While a busway switch is ON, this part must bolt the shaft that winds its plug-in contacts; in OFF it must leave that shaft free. It rides on the blades' shaft, a 20 mm square bar with 3 mm corners, whose flats lie level in ON and which turns 60° to OFF, carrying the part's locking side downward. From the bar's axis, a fixed steel cheek lies at 31.5 to 34.5 mm with an upright slot 4.6 mm wide, from 37 mm below the axis to 29 mm above. Next comes the winding shaft's crank, a 72 mm disc at 38.5 to 42.5 mm, centred 22 mm above the axis, with a 6 mm slot open downward in line with the cheek's and closed 25 mm above the axis; a cam turns at 46.5 mm. Winding takes about 340 N x 15 mm = 5 N m; 1,500 a year, indoors.

A plate that swings up into the crank's slot can act as a bolt without any moving part of its own. I laser-cut it from 4 mm S355 and zinc-plate it. It has 0.3 mm each side in the cheek and 1 mm in the crank.

The sector's radius is 46 mm: it passes 3.5 mm beyond the crank and stays 0.5 mm short of the cam. In ON it spans from 30° above level to 24° below, through the crank's slot. The slot's closed end sets the upper edge: at 36° the rounded upper corner would rise to 25.0 mm above the axis at the crank's near face, and the slot ends at 25 mm, so play in the bar and its linkage could let it strike the crank as the switch closes. At 30° the corner rises to 22 mm, which leaves 3 mm there. In OFF its upper edge lies at least 38.5 x tan 30° = 22 mm below the axis at the crank's near face, and the disc's lowest point is at 14 mm, so the crank turns freely.

The sector never leaves the cheek's slot. The cheek therefore places it along the bar, and backs it 4 mm from the crank when someone forces the wrench. The 38 mm boss has a 20.3 mm square hole that slides on the bar and needs no fastener.

CAD program (build123d, mm):

```python
"""Lock flag. Drawn in ON, where it stands through the cheek and the lock crank like a bolt."""

from build123d import *

PLATE = 4
PLAY = 0.3
BAR = 20
BAR_R = 3
BOSS = 38
LOCK_R = 46
CUT = Mode.SUBTRACT


def discs(diameter, *centres, mode=Mode.ADD):
    with Locations(*centres or [(0, 0)]):
        Circle(diameter / 2, mode=mode)


def sector(radius, start, end, mode=Mode.ADD):
    with BuildSketch() as shape:
        with BuildLine():
            rim = CenterArc((0, 0), radius, start, end - start)
            Polyline(rim @ 1, (0, 0), rim @ 0)
        make_face()
        fillet(vertices().sort_by_distance((0, 0, 0))[1:], 3)
    add(shape.sketch, mode=mode)


def bar_hole(angle=0):
    RectangleRounded(BAR + PLAY, BAR + PLAY, BAR_R, rotation=angle, mode=CUT)


with BuildPart() as flag:
    with BuildSketch():
        sector(LOCK_R, 150, 204)  # its upper corner stays 3 short of the closed end of the crank's slot
        discs(BOSS)
        bar_hole()
    extrude(amount=PLATE)

result = flag.part
```
